Nine coils in a ring make the three phases of an ironless generator, and this one begins a phase, so a lead is soldered to it. From the ring's axis and mid-plane, its centreline points to -20°, its neighbours follow at 40° pitch with 2 mm of resin wanted between them, magnets sweep the radii from 38.5 to 70 mm, link wires pass outside radius 74.4, and glass cloths bound it at z = ±4.35 mm. The lead's 2.2 mm strands lie along y at x = 24.5, z = -1.3, from y = -20 to -13; the coil carries 11.6 A for long spells in air of up to 50 °C, with a link soldered to its outer turn, and 3,000 are wound a year.

The coil is wound with three enamelled copper strips of 1.4 × 0.5 mm in hand. Together they give 2.1 mm², so 11.6 A is 5.5 A/mm². It is wound from its middle into two layers, which brings both ends to the outside where link and lead can reach them.

Its outline is a rounded wedge, formed round three pins of 3 mm radius. The legs are 11.7 mm wide and the flanks run parallel to the neighbours', 2.2 mm apart. It reaches from radius 31.5 to 74 mm, so it spans the magnets' whole sweep, and it is 8.7 mm thick, which fills the room between the cloths.

The lower layer's outer turn runs on past the flank as a strip 4.2 mm deep, turns on a 2 mm radius and ends at y = -13. For its last 6 mm it lies flat against the lead's strands, so the joint needs no terminal.

The part in CadQuery (millimetres):

```python
"""First coil U. Origin on the ring's axis in its mid-plane, but with the coil's centreline on +X: turned by -20° about Z, it stands in its place in the ring."""

import math
import cadquery as cq

STATOR_T = 9.3
COILS = 9
COIL_STRIP = (1.4, 0.5)
COIL_STRANDS = 3  # narrow strips in hand, edge to edge, against eddy currents; they are joined at the coil's ends only, and the same one lies uppermost in both layers, which evens their voltages
COIL_PITCH = 360 / COILS
CLOTH_T = 0.3
COIL_LEG, COIL_T = 11.7, STATOR_T - 2 * CLOTH_T
EYE_R, EYE_IN, EYE_OUT, EYE_SPREAD = 3, 46.2, 59.1, 4.7  # the winding former: three pins
STRANDS_D = 2.2
LEAD_GRIP = 3
SIDE_LEAD_X = 24.5
STRIP_BEND = 2
NOTCH_W = 20


def lean(height, angle):
    return height * math.tan(math.radians(angle))


def round_the_former(reach):
    return (
        cq.Workplane("XY")
        .polyline([(EYE_IN, 0), (EYE_OUT, -EYE_SPREAD), (EYE_OUT, EYE_SPREAD)])
        .close()
        .offset2D(reach)
    )


def make_coil():
    coil = round_the_former(EYE_R + COIL_LEG).extrude(COIL_T / 2, both=True)
    return coil.cut(round_the_former(EYE_R).extrude(STATOR_T, both=True))


def lead_side(beside):
    """One side of the lead, with a sharp bend: start, bend and end."""
    turn = math.radians(way * COIL_PITCH)
    start_x = EYE_IN * math.cos(turn) - beside * math.sin(turn)
    start_y = EYE_IN * math.sin(turn) + beside * math.cos(turn)
    x = SIDE_LEAD_X + beside
    return [
        (start_x, start_y),
        (x, start_y - lean(start_x - x, way * COIL_PITCH)),
        (x, way * (NOTCH_W / 2 + LEAD_GRIP)),
    ]


k = 0

wide, thick = COIL_STRIP
way, beside = k - 1, (STRANDS_D + thick) / 2
lead_h = COIL_STRANDS * wide
outer = lead_side(beside - thick / 2)
inner = lead_side(beside + thick / 2)
bend_z = (lead_h - COIL_T) / 2

lead = (
    cq.Workplane("XY", origin=(0, 0, -COIL_T / 2))
    .polyline(outer + inner[::-1])
    .close()
    .extrude(lead_h)
    .edges(cq.selectors.NearestToPointSelector((*outer[1], bend_z)))
    .fillet(STRIP_BEND + thick / 2)
    .edges(cq.selectors.NearestToPointSelector((*inner[1], bend_z)))
    .fillet(STRIP_BEND - thick / 2)
    .rotate((0, 0, 0), (0, 0, 1), COIL_PITCH / 2 - k * COIL_PITCH)
)

result = make_coil().union(lead)
```
